- Pivot for one folding propeller blade on a drone; the blade is swung by hand and must keep the same light friction.
- From the lower hub plate's underside upward: plate 3 mm with a 10 mm hole, disc spring 0.75 mm as fitted, shim 0.5, washer 1, blade root 6, washer 1, upper plate 3 mm with a 6.1 mm hole, washer 1.6, M6 lock nut 7 mm high.
- The nut must be fully tight without squeezing the blade.
- Blade pull 1.6 kN at 3,200 rpm; with lift, up to 2.2 kN sideways at one plate.
- The motor bell turns with the plates, 4 mm below the lower one.
- It must stay in the lower plate while the stack is built on it.
- 40,000 a year, in rain and chemicals.

A tight nut and a free blade call for a shoulder. The 10 mm shank is 12.25 mm long, exactly the stack up to the upper plate, so the nut clamps that plate on the shoulder and the disc spring alone loads the blade. At 7 N m the nut pulls about 5.9 kN, or 135 MPa on the shoulder's ring, which an aluminium plate can bear.

At the shank, 2.2 kN gives 28 MPa in shear and, over the 4 mm up to the blade root, about 90 MPa in bending. The M6 end is long enough to pass the nut by 1.9 mm.

The head is 14 mm across and only 2 mm thick, to stay clear of the bell. The shank is 0.04 mm over its hole, so it presses into the lower plate and stays there without turning.

Forty thousand a year suit cold heading in 304 stainless, with a rolled thread. Only the shank is ground, since the blade turns on it.

The model, in build123d:

```python
"""Pivot bolt. A shoulder stud. Its nut, at 7 N m, presses the upper plate on the shoulder with 135 MPa; the disc spring alone sets the blade's friction, 0.4 N m."""

import math
from build123d import *

HUB_TOP = 63
BLADE_ROOT = 6
CLAMP_PLATE = 3
BLADE_WASHER = 1
STUD_D = 10
DISC_FITTED = 0.75
SHIM = 0.5
SHIM_Z = HUB_TOP + CLAMP_PLATE + DISC_FITTED
BLADE_Z = SHIM_Z + SHIM + BLADE_WASHER + BLADE_ROOT / 2
UPPER_CLAMP_Z = BLADE_Z + BLADE_ROOT / 2 + BLADE_WASHER


def rounded(points, radius=0):
    """A polygon's face; a third number in a point is that corner's own radius."""
    area = sum(a[0] * b[1] - b[0] * a[1] for a, b in zip(points, [*points[1:], points[0]]))
    face = Face(Wire.make_polygon([p[:2] for p in points[::1 if area > 0 else -1]]))
    radii = [p[2] if len(p) > 2 else radius for p in points]
    for r in sorted(set(radii) - {0}):
        corners = face.vertices()
        face = face.fillet_2d(r, [min(corners, key=lambda v: math.dist((v.X, v.Y), p[:2])) for p, own in zip(points, radii) if own == r])
    return face if face.normal_at().Z > 0 else -face


def revolved(profile):
    """The solid that (radius, z) points sweep about z."""
    return Solid.revolve(Plane.XZ * rounded(profile), 360, Axis.Z)


def turned(profile, mode=Mode.ADD, at=Location()):
    add(revolved(profile).moved(at), mode=mode)


BOLT_SHOULDER = UPPER_CLAMP_Z - HUB_TOP
BOLT_TIP, BOLT_HEAD = BOLT_SHOULDER + 13.5, [(0, -2), (6.5, -2), (7, -1.5), (7, 0)]

r = STUD_D / 2 + 0.02
with BuildPart() as bolt:
    turned([*BOLT_HEAD, (r, 0), (r, BOLT_SHOULDER - 0.3), (r - 0.2, BOLT_SHOULDER), (3, BOLT_SHOULDER), (3, BOLT_TIP - 0.6), (2.4, BOLT_TIP), (0, BOLT_TIP)])

result = bolt.part
```
